- Holds two battery blocks down in a driven warehouse machine.
- Datum: middle of the blocks' common top face; x along the machine, y across.
- The blocks, 33 kg each, cover y = 3 to 178 mm on both sides. Their tops are flat for 35 mm either way in x; filler caps stand beyond.
- Two upright M8 rods at x = 0, y = ±196 mm end 16 mm above the tops. Their lock nuts are 9.2 mm high.
- Room: y = ±260 mm.
- Load: the blocks' full weight upward, 650 N, when the machine is jolted in transport.
- Dry, indoors, beside lead-acid batteries. Must lift off for a battery change.
- 300 a year.

The clamp is a beam on two rods 392 mm apart. With 650 N spread over the blocks, the moment in the middle is about 34 N·m. A flat strip 43 × 3 mm would see some 530 MPa and bend. Folding up two flanges to 22 mm brings that down to about 48 MPa in the same 3 mm S235, so I laser-cut a strip and fold it to a channel.

The flanges point up. The smooth web then lies on the battery cases, and the nuts sit inside the channel. At 43 mm wide it stays 13 mm clear of the filler caps. The 3 mm web leaves the lock nuts their full thread on the rods.

It is 420 mm long, 14 mm past each hole. The holes are 9 mm, so it drops over both rods easily. Zinc plating protects it.

CAD program (FreeCAD, mm):

```python
"""Battery clamp."""

import FreeCAD as App
import Part
from FreeCAD import Vector

SIDES = (-1, 1)
CLEAR = {3: 3.4, 4: 4.5, 5: 5.5, 6: 6.6, 8: 9, 10: 11, 12: 13.5}

TIE_Y = 196
HALF_LENGTH = TIE_Y + 14
WIDTH = 43
HEIGHT = 22
T = 3


def rounded_block(width, half_length, bottom, height, radius):
    """A block centred on x and y, with its two long bottom edges rounded."""
    block = Part.makeBox(width, 2 * half_length, height, Vector(-width / 2, -half_length, bottom))
    edges = [e for e in block.Edges
             if abs(e.CenterOfMass.y) < 0.01 and abs(e.CenterOfMass.z - bottom) < 0.01]
    return block.makeFillet(radius, edges)


# the inside bend radius is one thickness
outside = rounded_block(WIDTH, HALF_LENGTH, 0, HEIGHT, 2 * T)
inside = rounded_block(WIDTH - 2 * T, HALF_LENGTH + 1, T, HEIGHT, T)
clamp = outside.cut(inside)

for s in SIDES:
    clamp = clamp.cut(Part.makeCylinder(CLEAR[8] / 2, T + 2, Vector(0, s * TIE_Y, -1)))

result = clamp.removeSplitter()
Part.show(result)
```
